A robot's forearm has two posts on its back, 40 mm across and 520 mm apart, each with an M12 thread. On them must sit the gripper's air gear, in one line. Measured forward from the rear post, a pressure regulator with a 70 mm foot is centred at −225 mm, four valves with 40 mm feet at −100, −50, 295 and 345 mm, and a hose holder with a 40 mm foot at 650 mm. Regulator and valves are 114 mm across the line and have M5 screws 50 mm to each side; the holder is 116 mm across, with M8 screws at 48 mm. The gripper's hose may tug the holder with 200 N in any direction. Oil mist and constant motion are normal. 400 a year.

One strip of S235 carries everything, laser-cut and bent to a channel. It is 960 mm long, which passes the regulator's foot by 10 mm and the holder's by 20.

The thickness is 5 mm because the regulator and valves screw straight into it: an M5 thread gets its full diameter of depth, with no loose nuts under the rail. The hose holder takes the tugs, so it has plain 9 mm holes for through screws and lock nuts.

Flat, the strip would be too limp for its overhangs. Lips 32 mm high along both sides make it about 45 times as stiff, 68,000 mm⁴ against 1,500. A 200 N tug, 130 mm beyond the front post, then gives 26,000/2,700, about 10 MPa.

The channel is 144 mm wide. With a 6 mm inner bend radius its floor is flat over 122 mm, so every foot lies clear of the bends. Two 13.5 mm holes fit the posts. Edges are broken 0.25 mm, since fitters reach in here.

The part in build123d (millimetres):

```python
"""Valve rail. x runs forward, with the rear post at x = -80 and the front one at x = 440; the underside, which rests on the posts, is z = 0."""

import math
from collections import namedtuple
from build123d import *

LEAD = 0.8
SHEET_BREAK = 0.25
PITCH = {3: 0.5, 4: 0.7, 5: 0.8, 6: 1, 8: 1.25, 10: 1.5, 12: 1.75, 16: 2, 20: 2.5, 24: 3}
CLEAR = {3: 3.4, 4: 4.5, 5: 5.5, 6: 6.6, 8: 9, 10: 11, 12: 13.5, 16: 17.5, 24: 26}
HOLDER_SCREWS = [(0, 48), (0, -48)]
RAIL_FROM = -350
RAIL_TO = 610
RAIL_WIDE = 144
RAIL_THICK = 5
RAIL_FEET = (-80, 440)
RAIL_LIP = 32
REGULATOR_AT = -305
VALVES_AT = (-180, -130, 215, 265)
RAIL_HOLDER_AT = 570
CUT = Mode.SUBTRACT
WAYS = {"+X": (1, 0, 0), "-X": (-1, 0, 0), "+Y": (0, 1, 0), "-Y": (0, -1, 0), "+Z": (0, 0, 1), "-Z": (0, 0, -1)}


def side(way, x=0, y=0, z=0):
    """The plane through a point that looks that way. Its first axis is x, or y if it looks along x."""
    return Plane((x, y, z), x_dir=(0, 1, 0) if "X" in way else (1, 0, 0), z_dir=WAYS[way])


def oblong(u0, u1, v0, v1, radius=0):
    return [(u0, v0, radius), (u1, v0, radius), (u1, v1, radius), (u0, v1, radius)]


def centred(wide, high, radius=0):
    return oblong(-wide / 2, wide / 2, -high / 2, high / 2, radius)


def outline(corners):
    """A sketch through corners (u, v) or (u, v, fillet radius)."""
    if sum(a[0] * b[1] - b[0] * a[1] for a, b in zip(corners, [*corners[1:], corners[0]])) < 0:
        corners = corners[::-1]
    points, turns = [Vector(c[0], c[1]) for c in corners], []
    for k, corner in enumerate(corners):
        here = points[k]
        if len(corner) < 3 or not corner[2]:
            turns.append([here])
            continue
        back, on = (points[k - 1] - here).normalized(), (points[(k + 1) % len(points)] - here).normalized()
        half = math.acos(back.dot(on)) / 2
        reach = corner[2] / math.tan(half)
        turns.append([here + back * reach, here + (back + on).normalized() * (corner[2] / math.sin(half) - corner[2]), here + on * reach])
    edges = []
    for turn, following in zip(turns, [*turns[1:], turns[0]]):
        if len(turn) > 1:
            edges.append(Edge.make_three_point_arc(*turn))
        if (turn[-1] - following[0]).length > 1e-6:
            edges.append(Edge.make_line(turn[-1], following[0]))
    return Face(Wire(edges))


def pad(plane, corners, high, draft=0, mode=Mode.ADD):
    """Extrudes a sketch from a plane; draft narrows it as it rises."""
    sketch = outline(corners)
    add(plane * (Solid.extrude_taper(sketch, (0, 0, high), draft) if draft else Solid.extrude(sketch, (0, 0, high))), mode=mode)


Cut = namedtuple("Cut", "kind name face at d depth over inner point", defaults=[140])


def drilled(name, face, at, d, depth, over=1):
    return Cut("drilled", name, face, at, d, depth, over, 0)


def tapped(name, face, at, m, depth, pitch=None, over=1):
    return Cut("tapped", name, face, at, m, depth, over, pitch or PITCH[m])


def pilot_drill(cut):
    """Diameter, full depth and length of the point of the drill that makes or starts a hole."""
    d, depth = {"tapped": (cut.d - cut.inner, cut.depth + 2.5 * cut.inner), "reamed": (cut.d - 0.3, cut.depth + 1.5)}.get(cut.kind, (cut.d, cut.depth))
    return d, depth, d / 2 * math.tan(math.radians(90 - cut.point / 2))


def removed(cut):
    r, top, low = cut.d / 2, cut.over, -cut.depth
    if cut.kind == "flat":
        return Solid.extrude(outline(centred(cut.d, cut.inner, 10)), (0, 0, top))
    if cut.kind == "keyseat":
        return Pos(0, 0, low) * Solid.extrude(outline(centred(cut.inner, cut.d, r)), (0, 0, top - low))
    if cut.kind == "lands":
        return Compound([Rot(0, 0, angle - 4) * Solid.revolve(Plane.XZ * outline(oblong(r, r + 20, 0, top)), 8, Axis.Z) for angle in cut.inner])
    d, depth, point = pilot_drill(cut)
    if cut.kind == "facing":
        section = oblong(cut.inner / 2, r, 0, top)
    elif cut.kind in ("back_facing", "inner_facing"):
        section = oblong(cut.inner / 2, r, low - top, low)
    elif cut.kind == "bore":
        section = [(0, low), (r, low), (r, -LEAD), (r + LEAD, 0), (0, 0)]
    elif cut.kind == "mouth":
        section = [(0, 2 * low), (r + low, 2 * low), (r - low, 0), (0, 0)]
    elif cut.kind in ("opening", "spot", "deep_bore"):
        section = oblong(0, r, low, top)
    else:
        section = [(0, -depth - point), (d / 2, -depth), *([(d / 2, low), (r, low)] if d < cut.d else []), (r, top), (0, top)]
    return Solid.revolve(Plane.XZ * outline(section), 360, Axis.Z)


def machine(cuts):
    add([cut.face.location * Pos(*at) * removed(cut) for cut in cuts for at in cut.at], mode=CUT, clean=False)


RAIL_BEND = 6
VALVE_SCREWS = [(0, 50), (0, -50)]
RAIL_CUTS = [tapped("valves", side("+Z", z=RAIL_THICK), [(u, v) for u in (REGULATOR_AT, *VALVES_AT) for _, v in VALVE_SCREWS], 5, RAIL_THICK + 3),
             drilled("hose holder", side("+Z", RAIL_HOLDER_AT, 0, RAIL_THICK), HOLDER_SCREWS, CLEAR[8], RAIL_THICK + 1)]

t, r, a = RAIL_THICK, RAIL_BEND, RAIL_WIDE / 2
half = [(a, 0, r + t), (a, RAIL_LIP, 0), (a - t, RAIL_LIP, 0), (a - t, t, r)]
with BuildPart() as rail:
    pad(side("+X", RAIL_FROM), half + [(-u, v, radius) for u, v, radius in half[::-1]], RAIL_TO - RAIL_FROM)
    chamfer(rail.edges().filter_by(Axis.X).group_by(Axis.Z)[-1] + rail.faces().filter_by(Plane.YZ).edges(), SHEET_BREAK)
    with Locations(*[(u, 0) for u in RAIL_FEET]):
        Hole(CLEAR[12] / 2)
    machine(RAIL_CUTS)

result = rail.part
```
